A robot's wing swings about an upright shaft and must be thrown back at each end of its stroke. Datum: the shaft's axis and the underside of the gear that turns with the wing. Angles run anticlockwise from the wing at mid-stroke, seen from above.

- Swinging inertia 3.1e-7 kg·m², to resonate at 35 Hz.
- ±70° for hours, ±85° at times.
- Moving end: gripped by the gear 0.6 mm below its underside, on a line 3.1 mm off the axis. The line touches that circle at 123° and runs anticlockwise; the grip is from 3.4 to 7.0 mm along it.
- Fixed end: gripped 9.6 mm below, on a like line from 260°, running clockwise; the grip is from 3.4 to 6 mm, where a hole leads down 2.3 mm.
- Room: outside a 3.4 mm post, inside a 7.5 mm well.
- Both ends held without play; 40 a year.

Resonance sets the rate: 3.1e-7 × (2π × 35)² = 0.015 N·m/rad.

- **Wire:** 0.75 mm music wire. At ±85° the moment is 22 N·mm, which gives about 580 MPa with the coil's curvature, under an estimated fatigue limit of 610 MPa. At the same moment 0.7 mm wire would see over 700 MPa. Wire of 0.8 mm would need nearly 14 coils, about 12 mm high, where the legs are 9 mm apart.
- **Coils:** 10.6 turns at 6.2 mm mean diameter give 15 N·mm/rad. They clear the post by 1.0 mm and the well by 0.27 mm. The 0.85 mm pitch leaves 0.1 mm between turns, so they don't rub.
- **Legs:** straight where they are gripped, so every coil stays free and the rate doesn't depend on glue. The lower leg ends in a toe, bent down at 1.1 mm radius into its hole.

It is coiled on a wire former and then stress-relieved, because it works both ways.

CAD program (CadQuery, mm):

```python
"""Torsion spring. Open coils round the shaft, between two straight legs; the lower one ends in a toe. The gear's underside is at z = 29, and x points along the wing at mid-stroke."""

import cadquery as cq

SECTOR_Z = 29
FLOOR_HEIGHT = 1.5  # under the spring
WIRE_D = 0.75  # stress-relieved music wire: 480 MPa each way in hover and 580 at full stroke, under its fatigue limit of 610
COIL_R = 3.1
COIL_PITCH = 0.85
COIL_START = 260  # where the fixed leg leaves the coil
COIL_END = 123  # where the moving leg leaves it
COIL_ANGLE = 11 * 360 + COIL_END - COIL_START
COIL_HEIGHT = COIL_PITCH * COIL_ANGLE / 360
LEG_FREE = 3.4  # both legs are straight and held from here outward, so that every coil is free and none is glued
LOW_LEG = 6  # lies in a slot of the frame, and ends in a toe
HIGH_LEG = 6.8  # pressed into the gear
HIGH_LEG_Z = SECTOR_Z - 0.6
COIL_Z = HIGH_LEG_Z - COIL_HEIGHT
TOE_BEND_R = 1.1
FLOOR_Z = round(COIL_Z - WIRE_D, 1)
ARM_Z = FLOOR_Z - FLOOR_HEIGHT
COIL_FOOT = cq.Location((0, 0, 0), (0, 0, 1), COIL_START) * cq.Location((COIL_R, 0, 0))  # y runs along the wire
COIL_HEAD = cq.Location((0, 0, 0), (0, 0, 1), COIL_END) * cq.Location((COIL_R, 0, 0))


def point(place, x=0, y=0, z=0):
    return cq.Vector((place * cq.Location((x, y, z))).toTuple()[0])


def way(place, x=0, y=0, z=0):
    return point(place, x, y, z) - point(place)


SPRING_TIPS = (point(COIL_FOOT, 0, -LOW_LEG, ARM_Z), point(COIL_HEAD, 0, HIGH_LEG, HIGH_LEG_Z))

halves = round(COIL_ANGLE / 180)
low, high = point(COIL_FOOT, 0, -LEG_FREE, COIL_Z), point(COIL_HEAD, 0, LEG_FREE, HIGH_LEG_Z)
bend_start = point(COIL_FOOT, 0, -LOW_LEG, COIL_Z - TOE_BEND_R)
bend_end = point(COIL_FOOT, 0, -LOW_LEG + TOE_BEND_R, COIL_Z)

half_turn = cq.Wire.makeHelix(COIL_PITCH, COIL_HEIGHT / halves, COIL_R).Edges()[0]
coil = [
    half_turn.moved(
        cq.Location((0, 0, COIL_Z + k * COIL_HEIGHT / halves), (0, 0, 1), COIL_START + k * COIL_ANGLE / halves)
    )
    for k in range(halves)
]
wire = cq.Wire.assembleEdges(
    [
        cq.Edge.makeLine(SPRING_TIPS[0], bend_start),
        cq.Edge.makeTangentArc(bend_start, cq.Vector(0, 0, 1), bend_end),
        cq.Edge.makeLine(bend_end, low),
        cq.Edge.makeSpline([low, coil[0].startPoint()], tangents=[way(COIL_FOOT, y=1), coil[0].tangentAt(0)]),
        *coil,
        cq.Edge.makeSpline([coil[-1].endPoint(), high], tangents=[coil[-1].tangentAt(1), way(COIL_HEAD, y=1)]),
        cq.Edge.makeLine(high, SPRING_TIPS[1]),
    ]
)

result = (
    cq.Workplane("XY", origin=SPRING_TIPS[0].toTuple())
    .circle(WIRE_D / 2)
    .sweep(wire, transition="transformed")
)
```
